Each end of a tool-change arm has a sprung plunger that snaps behind a BT40 holder's flange (Ø63). Count along the arm from its middle; the plunger's axis runs parallel, 20 mm beside the arm's centre line.

- The tool's axis is at 270 on the centre line. The flange swings in from the plunger's side.
- Bronze bush, bore 16, from 184 to 214, with an O-ring and an outer wiper.
- Coil spring, inside Ø9.8, from 62 to 95, in a Ø14.5 bore; 50 to 90 N.
- A fixed Ø8 peg at 108 reaches to 4.5 from the plunger's axis. It must limit travel to 8 and stop rotation.
- A locking pin, radius 10, drops in at 41 behind the seated plunger, which passes a Ø8.2 bore there.

A 7 kg tool pushes sideways with 115 N. The arm is 23 thick. Coolant and chips; 1,200 a year.

The plunger is turned from C45 bar. Its front is hardened against the flange's rubbing, and its Ø15.96 shank is ground for the bush.

The head is 17 × 22, nearly the arm's thickness, so it bears on both rims of the grooved flange. Its tip at 245 has a 4 mm land between two slopes. The 50° one lets the flange push the plunger in, by about 7.5 of its 8 mm. The 31° one holds the tool, and a seated flange keeps the plunger 0.9 off its stop, so the spring always presses.

On that slope, 115 N sideways pushes back with 115 / tan 31° = 191 N, more than the spring gives. The Ø8 tail therefore ends at 52.2, just 1.2 from the locking pin, or 0.3 with a flange seated.

A 16 mm flat, 4.4 from the axis, lets the 8 mm peg allow 8 of travel. Behind 193 the shank drops to Ø14, with a chamfer that passes the O-ring. That step stays inside the bush at full travel.

The part in build123d (millimetres):

```python
"""Finger. Sprung plunger that closes behind the holder's flange and presses it into the gripper. z runs along the arm from its middle."""

import math
from build123d import *

ARM_HALF_L = 217
FINGER_D = 16
FINGER_NECK = 229
FINGER_TIP = 245
FINGER_TRAVEL = 8
FINGER_HEAD = (17, 22)  # wide and thick: it bears on both rims of the holder's flange
FINGER_ROD = 14
FINGER_BUSH_L = 30
WIPER_W = 3
FINGER_BUSH_Y = ARM_HALF_L - WIPER_W - FINGER_BUSH_L
FINGER_STEP = FINGER_BUSH_Y + FINGER_TRAVEL + 1
FINGER_LEAD = 0.8
FINGER_RELIEF = (15, FINGER_NECK - 2, FINGER_NECK)
FINGER_SHOULDER = 95
LOCK_Y = 41
LIMIT_Y = 108
FINGER_TAIL = LOCK_Y + 11.2
FINGER_LAND, FINGER_WEDGE = 4, [(1, 50), (-1, 31)]  # side and angle of the lead-in, and of the face that holds the tool
FINGER_FLAT = (4.4, LIMIT_Y - 4, LIMIT_Y + 4 + FINGER_TRAVEL)  # for the limit plate's peg: floor, from, to


def polar(r, angle, about=(0, 0)):
    return about[0] + r * math.cos(math.radians(angle)), about[1] + r * math.sin(math.radians(angle))


CUT = Mode.SUBTRACT
FACING = Plane.XZ  # sketches in x and z, as seen from the front


def block(x0, x1, y0, y1, z0, z1, mode=Mode.ADD):
    with Locations(((x0 + x1) / 2, (y0 + y1) / 2, (z0 + z1) / 2)):
        Box(abs(x1 - x0), abs(y1 - y0), abs(z1 - z0), mode=mode)


def outline(points, radius=0):
    """A sketch through corners (u, v) or (u, v, radius)."""
    with BuildSketch(mode=Mode.PRIVATE) as sketch:
        with BuildLine():
            Polyline(*[p[:2] for p in points], close=True)
        make_face()
        for p in points:
            if r := p[2] if len(p) > 2 else radius:
                fillet(sketch.vertices().sort_by_distance((*p[:2], 0))[0], r)
    return sketch.sketch


def oblong(u0, u1, v0, v1, radius=0):
    return outline([(u0, v0), (u1, v0), (u1, v1), (u0, v1)], radius)


def slab(sketch, start, end, plane=Plane.XY, mode=Mode.ADD):
    """Extrudes a sketch between two values of z, or of y on FACING."""
    way = Vector(*[abs(v) for v in plane.z_dir])
    extrude(Pos(way * start) * (plane * sketch), end - start, dir=way, mode=mode)


def turned(points, mode=Mode.ADD, at=Pos()):
    """Revolves an outline of (diameter, z) about z."""
    revolve(at * (FACING * outline([(p[0] / 2, *p[1:]) for p in points])), Axis.Z.located(at), mode=mode)


def stepped(start, steps, lead=0.5):
    """A shaft from z = start through steps of (diameter, z where it ends), both ends chamfered."""
    points, z = [], start
    for d, end in steps:
        points, z = points + [(d, z), (d, end)], end
    first, last = steps[0][0], steps[-1][0]
    turned([(0, start), (first - 2 * lead, start), (first, start + lead), *points[1:-1], (last, z - lead), (last - 2 * lead, z), (0, z)])


def neck(root, z0, z1, radius=0):
    """A clip groove or a thread's relief in a shaft."""
    turned([(root, z0, radius), (root + 6, z0), (root + 6, z1), (root, z1, radius)], CUT)


def round_relief(root, z0, z1):
    """For the grinding wheel at a hardened shoulder."""
    neck(root, z0, z1, 0.49 * (z1 - z0))


wide, thick = (size / 2 for size in FINGER_HEAD)
with BuildPart() as finger:
    stepped(FINGER_TAIL, [(8, FINGER_SHOULDER), (FINGER_ROD, FINGER_STEP), (FINGER_D - 0.04, FINGER_NECK + 1)])
    chamfer(finger.edges().filter_by_position(Axis.Z, FINGER_STEP, FINGER_STEP).sort_by(SortBy.LENGTH)[-1], FINGER_LEAD)  # passes the O-ring
    round_relief(*FINGER_RELIEF)
    slab(oblong(-wide, wide, -thick, thick, 3), FINGER_NECK, FINGER_TIP)
    for side, angle in FINGER_WEDGE:
        x, z = polar(12, -angle, (FINGER_LAND / 2, FINGER_TIP))
        slab(outline([(side * FINGER_LAND / 2, FINGER_TIP), (side * x, FINGER_TIP), (side * x, z)]), -thick, thick, FACING, CUT)
    block(-10, 10, -10, -FINGER_FLAT[0], *FINGER_FLAT[1:], CUT)

result = finger.part
```
